- Spins eight sample tubes at 7,000 rpm. Tube: 10.8 mm body, 13 mm rim, up to 40 mm below the rim, 3 g full, so up to 79 N outward.
- Tips must run at 47 to 51 mm radius.
- Clicks on a hub. From its seat, z 0: a cone 25.0 mm across, widening 20 degrees a side down to -3; a 16 mm square up to 3.7, corners 1.5; a post of 14.8 mm; two sprung barbs that cross 15 mm diameter at z 5.85 and press down on an edge there.
- Fixed parts below reach z -6.9 out to 22 mm radius and slope down to the floor by 30. Floor: z -22.5 out to 48 mm radius, rising to -18.5 at 54. Tubes must clear it by 1.5 mm.
- Washed in detergent or wiped with 70% ethanol; 5 to 40 °C.
- Must be balanced as made. 20,000 a year.

The steady pull of eight tubes asks for a stiff plastic, so I take 30% glass-filled nylon, injection-moulded. For balance the holes repeat eight times round the axis, and the square centre four times.

The tubes sit in a 45 degree bowl, 2.5 mm thick, with rims at 21.5 mm radius. Tips then run at up to 21.5 + 40.1 x 0.707 = 49.9 mm and clear the floor by about 2 mm. The holes are 11.0 mm with a small lead-in. The two mould halves can meet inside each, so no slides are needed.

Along the tube the pull is 79 x 0.707 = 56 N. The rim bears it on a flat ring of about 20 mm², under 3 MPa. The same force pushes the tube sideways, so a ring under the outer skirt has a saddle for each tube to lean on, about 13 mm below its rim.

In the middle are a conical ring, a 16.4 mm square socket and a 15 mm bore. The boss ends at z 6.0, which keeps the barbs slightly bent and pressing.

The part in build123d (millimetres):

```python
"""Tube rotor."""

import math
from functools import cache
from build123d import *

SEAT_R = 12.5
SEAT_CONE = 20
RING_R = 15
RING_H = 2.5
SQUARE, SOCKET_H, BOSS_W, BOSS_H, BORE_D = 16, 4, 20.4, 6, 15
TUBE_HOLE_D, TUBE_LEAD, TUBE_R, TUBE_H, TUBES = 11, 0.5, 21.5, 9.5, 8  # 1.5 and 2 mL tubes, at 45 degrees
BOWL_T, CREST_R, CREST_H, BRIM_R, BRIM_H = 2.5, 32.5, 18.5, 45, 3


def tan(degrees):
    return math.tan(math.radians(degrees))


def outline(points):
    """A face through (u, v) or (u, v, corner radius)."""
    with BuildSketch() as sketch:
        with BuildLine():
            Polyline([p[:2] for p in points], close=True)
        make_face()
        for u, v, radius in (p for p in points if len(p) == 3):
            fillet(sketch.vertices().sort_by_distance((u, v, 0))[0], radius)
    return sketch.face()


def turned(points):
    """A body of revolution about z through (r, z)."""
    with BuildPart() as body:
        with BuildSketch(Plane.XZ):
            add(outline(points))
        revolve(axis=Axis.Z)
    return body.part


def drawn(face, plane, start, end, draft=0):
    """A prism of this face along the plane's normal, narrowing from start to end."""
    with BuildPart() as body:
        extrude(face, abs(end - start), taper=draft)
        if (body.part.center().Z > 0) != (end > start):
            mirror(about=Plane.XY, mode=Mode.REPLACE)
    return plane.offset(start) * body.part


def rectangle(u0, u1, v0, v1, radius=None):
    return outline([(u, v, radius) if radius else (u, v) for u, v in ((u0, v0), (u1, v0), (u1, v1), (u0, v1))])


def seat_r(z):
    return SEAT_R - z * tan(SEAT_CONE)


def rotor_boss():
    return drawn(rectangle(-BOSS_W / 2, BOSS_W / 2, -BOSS_W / 2, BOSS_W / 2, 3.5), Plane.XY, 1, BOSS_H, 2)


def rotor_ring():
    return turned([(seat_r(0), 0), (seat_r(-RING_H), -RING_H, 0.4), (RING_R - 0.1, -RING_H), (RING_R, 2), (SEAT_R, 2)])


def rotor_socket():
    """The square that takes the hub's drive, with its lead-in, and the bore that its fingers catch on."""
    half, lead = SQUARE / 2 + 0.2, 0.5
    with BuildPart() as socket:
        add(drawn(rectangle(-half, half, -half, half, 1.5), Plane.XY, 0, SOCKET_H, 1))
        add(drawn(rectangle(-half - lead, half + lead, -half - lead, half + lead, 1.5 + lead), Plane.XY, 0, 1.2, 30))
        add(turned([(0, SOCKET_H), (BORE_D / 2 + lead, SOCKET_H), (BORE_D / 2, SOCKET_H + 0.6), (BORE_D / 2, BOSS_H), (0, BOSS_H)]))
    return socket.part


def tube_places():
    """The seat of each tube's rim; z is the tube's axis."""
    return [place * Location((0, 0, TUBE_H), (0, -45, 0)) for place in PolarLocations(TUBE_R, TUBES, 180 / TUBES).local_locations]


@cache
def make_tube_rotor():
    face = TUBE_R - TUBE_H  # the 45 degree bowl is r = face + z, its underside r = back + z
    back = face + BOWL_T * math.sqrt(2)
    r = TUBE_HOLE_D / 2
    ring_in, ring_out, crotch = 33.5, 35.5, 14.2  # a ring under the skirt, on which each tube leans at speed
    with BuildPart() as rotor:
        add(turned([(0, 0), (back, 0), (back + crotch, crotch), (ring_in - 2.5, crotch), (ring_in - 0.1, 11), (ring_in, BRIM_H), (ring_out, BRIM_H), (ring_out + 0.1, 9.5, 0.5),
                    (BRIM_R - 2, BRIM_H), (BRIM_R, BRIM_H), (BRIM_R, BRIM_H + 1.3, 0.8), (CREST_R + 0.6, 15.3), (CREST_R, 15.5), (CREST_R - 0.4, CREST_H, 1.2), (face + CREST_H, CREST_H, 1), (face + BOWL_T, BOWL_T, 1), (0, BOWL_T)]))
        add([rotor_boss(), rotor_ring()])
        add(rotor_socket(), mode=Mode.SUBTRACT)
        with Locations(tube_places()):
            add(turned([(0, 1), (r + 2.4, 1), (r + 1.2, -0.1), (r + TUBE_LEAD, -0.1), (r, -0.1 - TUBE_LEAD), (r, -22), (0, -22)]), mode=Mode.SUBTRACT)
    return rotor.part


result = make_tube_rotor()
```
